This piece joins a small quadcopter's lengthwise tube to two rotor arms. Datum: the crossing of tube axis (x) and arm axis (y); z is up.

- Tube: 25 mm outside, 1 mm wall, ending at x = 37, to be bonded. A 4.45 mm cross sleeve with a 6 mm flange pins it along y at x = 53, 31 mm between seats, with an M2.5 bolt and nut.
- Arms: 25 mm round necks, inner faces at y = ±44, tapped M2.5 on both sides at y = ±53.5. Removable with hand tools. Through each neck a 12 mm swivel shaft with a 14.7 mm circlip reaches in to y = ±25.5, where a servo turns it.
- Two servos hang inside from a lid: x −11 to 22, y to ±28.5, z −7 to 12. The lid closes the top above z = 10; its M3 screws stand at y = ±39, seat at z = 15.
- Two plugs, 20 × 10.2 × 5.2, centred at (18.5, ±6.5, −9).
- Worst flight load: 10 N up at y = 145, other arm idle.
- Sun, 5 to 35 °C; 50 a year.

Three sockets round an open box would need a costly mould, and 50 a year don't repay one. I print it in ASA, which stands the sun, flat on its underside, so that the 1.45 N m from one arm bends it along the layers.

The body is 36 × 34 mm with 7 mm bevels, which leaves about 4.5 mm above and below the sockets. The servo bay has 2.2 mm walls, and a 30° gusset leads each into the tube's socket, because the open top leaves only walls and floor to carry the load there.

Sockets are bored after printing. The tube's is 25.1 mm, for epoxy. The necks' are 24.96 mm and 14.5 mm deep, with a 0.6 mm slit below, so that the side screws draw both jaws tight and an arm still comes out. Bosses take M3 inserts for the lid, a hexagonal pocket holds the cross bolt's nut, and two raised pads carry the plugs.

CAD program (build123d, mm):

```python
"""Tee."""

import functools
import math
from build123d import *

CORNERS = [(-1, -1), (1, -1), (-1, 1), (1, 1)]
M25_CLEAR = 2.9
INSERT_D, INSERT_L = 4, 4
PRINT_PLAY = 0.3
GLUE_PLAY, GRIP = 0.1, 0.04  # sockets are bored after printing: so much over size for epoxy, so much under for a tight fit
LEAD_IN = 0.5
TUBE_D, TUBE_WALL = 25, 1
SLEEVE_HOLE = 4.5
SLEEVE_FLANGE_D = 6
TEE_W, TEE_H, BEVEL = 36, 34, 7
TEE_END, TEE_STEM, TEE_FLARE = 58.5, 58, 14
TEE_WALL = 2.2
SOCKET_SCREW = 5  # from a socket's mouth
SOCKET_CBORE_D, SOCKET_CBORE_H = 5, 2.5
SPINE_STOP = 37  # floor of the spine's socket
BAY_X, BAY_Y, BAY_END, BAY_MOUTH = 35, 33, 42, 22  # servo bay
GUSSET_Y, GUSSET_L, GUSSET_ANGLE = 12, 12, 30  # a gusset leads each wall of the open bay into the spine's socket
TONGUE_W, TONGUE_END, TONGUE_T, LID_SCREW_Y, LID_BOSS_W, LID_BOSS_LOW = 12, 45, 2, 39, 16, 8
SEAM_W, SEAM_DEPTH = 0.6, 0.3
BAY_FLOOR = TEE_WALL - TEE_H / 2
XT30 = (20, 10.2, 5.2)
ARM_SUPPLY = (18.5, 6.5, -9)
NECK_START = 44
UP = (Align.CENTER, Align.CENTER, Align.MIN)
DOWN = (Align.CENTER, Align.CENTER, Align.MAX)
CUT = Mode.SUBTRACT


def across(y):
    """The plane square to an arm at station y: sketch x is x, sketch y is up, and it extrudes toward -y."""
    return Plane.XZ.offset(-y)


def half_section(*points):
    """The face to revolve about z, from (radius, z) points."""
    with BuildSketch(Plane.XZ) as section:
        Polygon(*points, align=None)
    return section.sketch


def socket_bore(diameter, depth):
    """A bore from z = 0 downward with a lead-in."""
    r = diameter / 2
    with BuildPart() as bore:
        revolve(half_section((0, 0), (0, -depth), (r, -depth), (r, -LEAD_IN), (r + LEAD_IN, 0)), Axis.Z)
    return bore.part


def tee_plan(inset):
    """The stem points along +x."""
    half = TEE_W / 2 - inset
    with BuildSketch() as plan:
        Rectangle(2 * half, 2 * TEE_END)
        Rectangle(TEE_STEM, 2 * half, align=(Align.MIN, Align.CENTER))
        fillet([v for v in plan.vertices() if abs(v.X - half) < 0.01 and abs(v.Y) < TEE_W], TEE_FLARE + inset)
    return plan.sketch


@functools.cache
def tee_skin(inset=0):
    """The tee's outer body, or the same drawn in by a wall."""
    high = TEE_H / 2 - inset
    with BuildPart() as skin:
        extrude(tee_plan(inset), amount=high, both=True)
        rims = [e for e in skin.edges() if abs(abs(e.center().Z) - high) < 0.01]
        chamfer([e for e in rims if abs(e.center().Y) < TEE_END - 1 and e.center().X < TEE_STEM - 1], BEVEL - 0.6 * inset)
    return skin.part


@functools.cache
def servo_bay():
    gusset_end = GUSSET_Y + GUSSET_L * math.tan(math.radians(GUSSET_ANGLE))
    with BuildPart() as bay:
        add(tee_skin(TEE_WALL))
        Box(2 * BAY_X, 2 * BAY_END, TEE_H, mode=Mode.INTERSECT)
        with Locations(*[(0, s * BAY_END, LID_BOSS_LOW) for s in (-1, 1)]):
            Box(LID_BOSS_W, 2 * (BAY_END - BAY_Y), TEE_H, align=UP, mode=CUT)
        with BuildSketch(Plane.XY.offset(TEE_H / 2 - BEVEL)):  # the gussets reach from the lid's seam down to the floor
            Polygon((BAY_X, GUSSET_Y), (BAY_X, gusset_end), (BAY_X - GUSSET_L, gusset_end), align=None)
            mirror(about=Plane.XZ)
        extrude(amount=-TEE_H, mode=CUT)
    return bay.part


def hatch(play):
    """The room that the lid takes out of the tee: its seam lies in the crease of the upper bevel."""
    with BuildPart() as room:
        with Locations((0, 0, TEE_H / 2 - BEVEL)):
            Box(2 * (BAY_X - play), 2 * (BAY_Y - play), BEVEL + 1, align=UP)
        with BuildSketch(Plane.XY.offset(TEE_H / 2 - TONGUE_T)):
            RectangleRounded(TONGUE_W - 2 * play, 2 * (TONGUE_END - play), 3)
        extrude(amount=TONGUE_T + 1)
    return room.part


arm_mouths = [Location((0, s * TEE_END, 0), (-90 * s, 0, 0)) for s in (-1, 1)]
bolt_x = TEE_STEM - SOCKET_SCREW
with BuildPart() as tee:
    add(tee_skin())
    add(servo_bay(), mode=CUT)
    add(hatch(0), mode=CUT)
    with Locations(*arm_mouths):
        add(socket_bore(TUBE_D - GRIP, TEE_END - NECK_START), mode=CUT)
        Cylinder(BAY_MOUTH / 2, TEE_END - BAY_END, align=DOWN, mode=CUT)
    with Locations(Location((TEE_STEM, 0, 0), (0, 90, 0))):
        add(socket_bore(TUBE_D + GLUE_PLAY, TEE_STEM - SPINE_STOP), mode=CUT)
        Cylinder(TUBE_D / 2 - TUBE_WALL, TEE_STEM - BAY_X, align=DOWN, mode=CUT)
    with Locations(*[Location((s * TEE_W / 2, t * (TEE_END - SOCKET_SCREW), 0), (0, 90 * s, 0)) for s, t in CORNERS]):
        CounterBoreHole(M25_CLEAR / 2, SOCKET_CBORE_D / 2, SOCKET_CBORE_H, TEE_W / 2)
    with Locations(Location((bolt_x, TEE_W / 2, 0), (-90, 0, 0))):
        CounterBoreHole(SLEEVE_HOLE / 2, SLEEVE_FLANGE_D / 2 + 0.2, SOCKET_CBORE_H, TEE_W)
    with BuildSketch(across(SOCKET_CBORE_H - TEE_W / 2)):  # trap for the spine bolt's nut
        with Locations((bolt_x, 0)):
            RegularPolygon(2.5 + PRINT_PLAY / 2, 6, major_radius=False)
    extrude(amount=SOCKET_CBORE_H, mode=CUT)
    with Locations(*[(0, s * LID_SCREW_Y, TEE_H / 2 - TONGUE_T) for s in (-1, 1)]):
        Cylinder(INSERT_D / 2, INSERT_L + 2, align=DOWN, mode=CUT)
    with Locations(*[(ARM_SUPPLY[0], s * ARM_SUPPLY[1], BAY_FLOOR) for s in (-1, 1)]):  # a pad for each arm's supply socket
        Box(XT30[0] - 4, XT30[1] - 3, ARM_SUPPLY[2] - XT30[2] / 2 - BAY_FLOOR, align=UP)
    with BuildSketch(Plane.XY.offset(-TEE_H / 2)):  # centre seam of the underside
        Rectangle(SEAM_W, 2 * TEE_END)
        Rectangle(TEE_STEM, SEAM_W, align=(Align.MIN, Align.CENTER))
    extrude(amount=SEAM_DEPTH, mode=CUT)
    with Locations(*[(0, s * (TEE_END + NECK_START) / 2, 0) for s in (-1, 1)]):  # under each neck it is a slit, and the side screws draw both jaws tight
        Box(SEAM_W, TEE_END - NECK_START, TEE_H, align=DOWN, mode=CUT)

result = tee.part
```
